An inspection robot runs on wet concrete and steel gratings at up to 1.5 m/s, and its tyres must grip there, never go flat, and lead static charge to the floor. The axle stands 130 mm high; parts above the wheel leave room for a radius of 138 mm. From the tyre's mid-plane, outward positive, the aluminium rim has a seat of 210 mm diameter from -30 to +17 mm, and a lip of 214 mm from -33 to -30. A cover disc of 212.8 mm lies from +30.5 to +33. Each wheel carries 216 N, takes 648 N both downward and sideways off a kerb, and drives with up to 36 N m. The order is 200 a year.

A solid tyre can't be punctured, and at 216 N it needs no air. I mould it in an antistatic natural rubber, which grips wet steel well; it swells in oil, so spills have to be washed off.

It is 260 mm across and 70 mm wide, with 25 mm of rubber over the seat. The crown falls by only 2 mm at 21 mm from the middle, which gives a broad contact, and the shoulders are rounded for turning on the spot.

The tread has 32 pitches of grooves 2 to 3.7 mm deep, deepest at the shoulders, fine sipes in the middle rib, and two grooves that run right round. The walls of the cross grooves and sipes slope by 20°, and the rubber gives enough for four tread segments to be drawn off between two side plates.

The tyre is bonded to the rim. At 36 N m the bond sees 343 N over 47 mm of seat, about 0.01 MPa. Paint or a plain adhesive there could keep the static charge from reaching the rubber, so the rim's seat stays bare and the adhesive has to be a conductive, carbon-filled one. The inner edge sits against the rim's lip, and the outer one is stepped for the cover disc.

CAD program (build123d, mm):

```python
"""Tyre."""

import math
from functools import cache
from build123d import *

def across(points):
    """Points and their mirror images across v = 0; half an outline gives the whole."""
    return [*points, *((p[0], -p[1], *p[2:]) for p in points[::-1] if p[1])]


TYRE_R = 130
RIM_SEAT, RIM_LIP, TYRE_HALF = 105, 107, 35
TREAD_PITCHES, TREAD_DEPTH, TREAD_RIB, TREAD_SLOPE, TREAD_DRAFT = 32, 2.5, 8, 17, 20
TREAD_GROOVE = [(-2, 13), (0, 13), (3, 20), (0, 27), (2.5, 39), (-2.5, 39), (-3, 27), (0.5, 20)]  # its floor: round the tyre, and out from its middle
XY, YZ, XZ = Plane.XY, Plane.YZ, Plane.XZ  # the normal of XZ is -y
CUT = Mode.SUBTRACT
MIDDLE = [(0, 0)]


def shape(points):
    """A polygon; a third number rounds that corner."""
    with BuildSketch(mode=Mode.PRIVATE) as sketch:
        Polygon(*(p[:2] for p in points), align=None)
        for radius in {p[2] for p in points if len(p) > 2}:
            fillet([v for v in sketch.vertices() if any(p[2:] == (radius,) and math.dist(p[:2], (v.X, v.Y)) < 1e-6 for p in points)], radius)
    return sketch.sketch


def oblong(width, height, radius=0, at=MIDDLE):
    with BuildSketch(mode=Mode.PRIVATE) as sketch:
        with Locations(*at):
            if radius * 2 >= min(width, height):
                SlotOverall(max(width, height), min(width, height), rotation=90 * (height > width))
            elif radius:
                RectangleRounded(width, height, radius)
            else:
                Rectangle(width, height)
    return sketch.sketch


def slab(sketch, z0, z1, plane=XY, mode=Mode.ADD, taper=0):
    sketch = shape(sketch) if isinstance(sketch, list) else sketch
    return extrude(plane.offset(z0).location * sketch, amount=abs(z1 - z0), dir=plane.z_dir * math.copysign(1, z1 - z0), taper=taper, mode=mode)


def chamfered(profile):
    """A turned profile with its chamfers worked out."""
    points = []
    for before, point, after in zip(profile[-1:] + profile, profile, profile[1:] + profile[:1]):
        if len(point) < 3:
            points.append(point)
            continue
        for other in (before, after):
            share = point[2] / math.dist(point[:2], other[:2])
            points.append(tuple(a + (b - a) * share for a, b in zip(point[:2], other)))
    return points


def turned(profile, at=MIDDLE, plane=XY, mode=Mode.ADD):
    solid = revolve(XZ.location * (shape(chamfered(profile)) if isinstance(profile, list) else profile), Axis.Z, mode=Mode.PRIVATE)
    add([plane.location * Pos(*p) * solid for p in at], mode=mode)


def tyre_section():
    """Half the width lies each side of z = 0."""
    with BuildSketch(mode=Mode.PRIVATE) as section:
        with BuildLine():
            Polyline((118, TYRE_HALF), (112, TYRE_HALF), (RIM_LIP, 33), (RIM_LIP, 30), (RIM_SEAT, 30), (RIM_SEAT, -30), (RIM_LIP, -30), (RIM_LIP, -33), (112, -TYRE_HALF), (118, -TYRE_HALF))
            ThreePointArc((118, -TYRE_HALF), (124.5, -30), (TYRE_R - 2, -21))
            ThreePointArc((TYRE_R - 2, -21), (TYRE_R, 0), (TYRE_R - 2, 21))
            ThreePointArc((TYRE_R - 2, 21), (124.5, 30), (118, TYRE_HALF))
        make_face()
        with Locations(*across([(TYRE_R, TREAD_RIB)])):
            Rectangle(2 * TREAD_DEPTH + 1, 2, mode=CUT)
    return section.sketch


@cache
def make_tyre():
    floor = Plane((TYRE_R - TREAD_DEPTH + 3.5, 0, 0), (0, 1, 0), (math.cos(math.radians(TREAD_SLOPE)), 0, math.sin(math.radians(TREAD_SLOPE))))
    with BuildPart() as groove:
        slab(TREAD_GROOVE, 0, 6, floor, taper=-TREAD_DRAFT)
    with BuildPart() as sipe:
        slab(oblong(0.8, 2 * TREAD_RIB - 1.4), TYRE_R - TREAD_DEPTH, TYRE_R + 1, YZ, taper=-TREAD_DRAFT)
    pitch = [groove.part, Rot(180, 0, 0) * groove.part, Rot(0, 0, 180 / TREAD_PITCHES) * sipe.part]
    with BuildPart() as tyre:
        turned(tyre_section())
        add([Rot(0, 0, 360 * (k + 0.25) / TREAD_PITCHES) * cut for k in range(TREAD_PITCHES) for cut in pitch], mode=CUT, clean=False)
    return tyre.part


result = make_tyre()
```
